Lid of a walker's base and shelf for about 1 kg of electronics. Two a year, indoors. Datum: post centre at the deck's top; (rearward, right) in mm.
- Post, 50 x 40, already stands; the deck must pass round it from the front.
- Four pillars below, M5: (-104, ±84), (108, ±153).
- Skirt: outer radius 198 about (42, 0), then straight back; M4 at (-119, ±93), (110, ±186).
- Upright rear plate, 8 degrees off square to the deck: M4 at (127, ±133), 16.5 below.
- Computer, M3 from below: (-44, -142), (36, -142), (-40, -56), (33.5, -56).
- M3 from above: leg board (-20 ± 40, 120 ± 33); radio (76 ± 20, -152 ± 28); inertial unit (88 ± 18, 74); hood (73, ±30); hatch (-105, 25 ± 17).
- Lead holes, 24 diameter: (-113, -52), (2, 38).
- Trimmer opening, 30 x 20: (-105, 25).

The deck is one laser-cut sheet, since nearly all of it is outline and holes. I take 1.5 mm DC01, powder coated.

The outline follows the skirt: a half round of 198 mm radius in front, then straight sides to 120 mm behind the post. A slot 42 mm wide runs from just ahead of the post out through the rear edge. It lets the deck slide on from the front, with the computer already on it.

Two tabs, 27 mm wide, fold down at the rear. They are bent 8 degrees off square, so they stand upright against the rear plate and tie its top edge.

The sheet is too thin for threads. The fourteen M3 points from above get 4.2 mm holes for clinch nuts, and the tabs get 5.4 mm holes for M4 ones. No loose nut is needed under the deck once it is in place.

The trimmer opening is 30 x 62 about (-105, 4), longer than the brief's, because it has to serve both amplifiers below. They are 30 mm wide, centred at (-80, ±21) and mounted the same way round. The brief's opening spans only 15 to 35 mm to the right, which would leave the left one's trimmers out of reach. Mine runs from 27 mm left to 35 mm right, and so uncovers the same strip of each. The brief's hatch point at (-105, 8) would fall inside it, so the two clinch nuts sit ahead of it and behind it, at (-127, 4) and (-83, 4). I ask the hatch cover's designer for a cover of 54 x 72 to suit, with its two holes 44 apart along the 54 mm side.

CAD program (FreeCAD, mm):

```python
"""Deck. Slides on from the front, with a slot for the post."""

import FreeCAD as App
import Part
from FreeCAD import Vector
from math import cos, radians, sin, tan

LEAN = 8  # degrees that post and base lean back
BASE_X, BASE_Z = -451, 195  # foot of the post
SIDES = (-1, 1)  # left, right
POST_DEEP = 50
POST_WIDE = 40
SHELL_U = 42
SHELL_R = 198
DECK_W, DECK_T, DECK_REAR = 106, 1.5, 120
LUG_R = 186
LUG_ANGLE = 30
LUG_REAR = 110
HATCH_AT = (-105, 4)
HATCH_HOLES = 44  # one ahead of the window, one behind it
HATCH_WINDOW = (30, 62)  # over both amplifiers' trimmers
TAB_Y, TAB_W, TAB_END_Z, TAB_SCREW_Z = 133, 27, 257, 266
BACK_X = -313
PILLARS = [(u, side * y) for u, y in ((-104, 84), (108, 153)) for side in SIDES]
LEG_AT = (-20, 120)
LEG_HOLES = (80, 66)
STACK_AT = (-4, -99)
STACK_BOARD = (90.17, 95.89)
PC104_HOLES = ((5.08, 5.08), (85.09, 5.08), (8.89, 90.81), (82.55, 90.81))  # PC/104, from the board's corner: 80.01 apart at the bus, 73.66 at the far edge
RADIO_AT = (76, -152)
RADIO_HOLES = (40, 56)
IMU_AT = (88, 74)
IMU_HOLES = 36
HOOD_U = 73
HOOD_HOLES = 60
GROMMETS, GROMMET_HOLE = ((-113, -52), (2, 38)), 24
CLEAR = {3: 3.4, 4: 4.5, 5: 5.5, 6: 6.6, 8: 9}
CLINCH = {3: (4.2, 6.3, 1.5), 4: (5.4, 7.9, 2)}  # self-clinching nuts: hole, body, height
BASE = App.Placement(Vector(BASE_X, 0, BASE_Z), App.Rotation(Vector(0, 1, 0), LEAN))
DECK = BASE * App.Placement(Vector(0, 0, DECK_W), App.Rotation())


def base_u(x, w):
    """How far back in the base a level w meets the upright plane x."""
    return (x - BASE_X - w * sin(radians(LEAN))) / cos(radians(LEAN))


def in_base(x, z):
    point = BASE.inverse().multVec(Vector(x, 0, z))
    return point.x, point.z


def grid(spacing):
    return [(i * spacing[0] / 2, j * spacing[1] / 2) for i in SIDES for j in SIDES]


def shifted(centre, points):
    return [(centre[0] + x, centre[1] + y) for x, y in points]


STACK_HOLES = shifted((-STACK_BOARD[0] / 2, -STACK_BOARD[1] / 2), PC104_HOLES)
DECK_POSTS = shifted(LEG_AT, grid(LEG_HOLES)) + shifted(RADIO_AT, grid(RADIO_HOLES))
IMU_SCREWS = [(IMU_AT[0] + k * IMU_HOLES / 2, IMU_AT[1]) for k in SIDES]
HOOD_SCREWS = [(HOOD_U, k * HOOD_HOLES / 2) for k in SIDES]
HATCH_SCREWS = shifted(HATCH_AT, [(k * HATCH_HOLES / 2, 0) for k in SIDES])
DECK_NUTS = DECK_POSTS + IMU_SCREWS + HOOD_SCREWS + HATCH_SCREWS
LUGS = [spot for side in SIDES for spot in ((SHELL_U - LUG_R * cos(radians(LUG_ANGLE)), side * LUG_R * sin(radians(LUG_ANGLE))), (LUG_REAR, side * LUG_R))]


def folded(corners, t, y):
    """The section of a sheet along its middle line, bent to an inner radius of one thickness."""
    start, bend, end = corners
    setback = 1.5 * t * tan(radians(90 - LEAN) / 2)
    centre = (bend[0] - setback, bend[1] - 1.5 * t)

    def off(point, distance, angle):
        return Vector(point[0] + distance * cos(radians(angle)), y, point[1] + distance * sin(radians(angle)))

    angles = (90, (90 + LEAN) / 2, LEAN)
    outer = [off(centre, 2 * t, a) for a in angles]
    inner = [off(centre, t, a) for a in angles]
    start_out, start_in = off(start, t / 2, 90), off(start, -t / 2, 90)
    end_out, end_in = off(end, t / 2, LEAN), off(end, -t / 2, LEAN)
    edges = [
        Part.LineSegment(start_out, outer[0]).toShape(),
        Part.Arc(*outer).toShape(),
        Part.LineSegment(outer[2], end_out).toShape(),
        Part.LineSegment(end_out, end_in).toShape(),
        Part.LineSegment(end_in, inner[2]).toShape(),
        Part.Arc(*reversed(inner)).toShape(),
        Part.LineSegment(inner[0], start_in).toShape(),
        Part.LineSegment(start_in, start_out).toShape(),
    ]
    return Part.Face(Part.Wire(edges))


def shell_outline(r, rear):
    arc = Part.Arc(Vector(SHELL_U, -r, 0), Vector(SHELL_U - r, 0, 0), Vector(SHELL_U, r, 0)).toShape()
    lines = Part.makePolygon([Vector(SHELL_U, r, 0), Vector(rear, r, 0), Vector(rear, -r, 0), Vector(SHELL_U, -r, 0)])
    return Part.Face(Part.Wire([arc] + lines.Edges))


def window(x, y, length, width, radius):
    """A cutter through the deck with rounded corners, from its low corner x, y."""
    box = Part.makeBox(length, width, DECK_T + 2, Vector(x, y, -DECK_T - 1))
    return box.makeFillet(radius, [e for e in box.Edges if e.BoundBox.ZLength > DECK_T])


tab_x, middle = BACK_X - DECK_T / 2, DECK_W - DECK_T / 2
end = in_base(tab_x, TAB_END_Z)
tab = [(DECK_REAR - 10, -DECK_T / 2), (base_u(tab_x, middle), -DECK_T / 2), (end[0], end[1] - DECK_W)]

deck = shell_outline(SHELL_R, DECK_REAR).extrude(Vector(0, 0, -DECK_T))
tabs = [folded(tab, DECK_T, side * TAB_Y - TAB_W / 2).extrude(Vector(0, TAB_W, 0)) for side in SIDES]
deck = deck.multiFuse(tabs).removeSplitter()

cutters = [
    window(-POST_DEEP / 2 - 1, -POST_WIDE / 2 - 1, SHELL_R, POST_WIDE + 2, 3),
    window(HATCH_AT[0] - HATCH_WINDOW[0] / 2, HATCH_AT[1] - HATCH_WINDOW[1] / 2, *HATCH_WINDOW, 3),
]
for spots, d in ((GROMMETS, GROMMET_HOLE), (PILLARS, CLEAR[5]), (LUGS, CLEAR[4]), (shifted(STACK_AT, STACK_HOLES), CLEAR[3]), (DECK_NUTS, CLINCH[3][0])):
    for x, y in spots:
        cutters.append(Part.makeCylinder(d / 2, DECK_T + 2, Vector(x, y, -DECK_T - 1)))

to_deck = DECK.inverse()
for k in SIDES:
    foot = to_deck.multVec(Vector(BACK_X - DECK_T - 1, k * TAB_Y, TAB_SCREW_Z))
    axis = to_deck.Rotation.multVec(Vector(1, 0, 0))
    cutters.append(Part.makeCylinder(CLINCH[4][0] / 2, DECK_T + 2, foot, axis))

result = deck.cut(cutters)
Part.show(result)
```
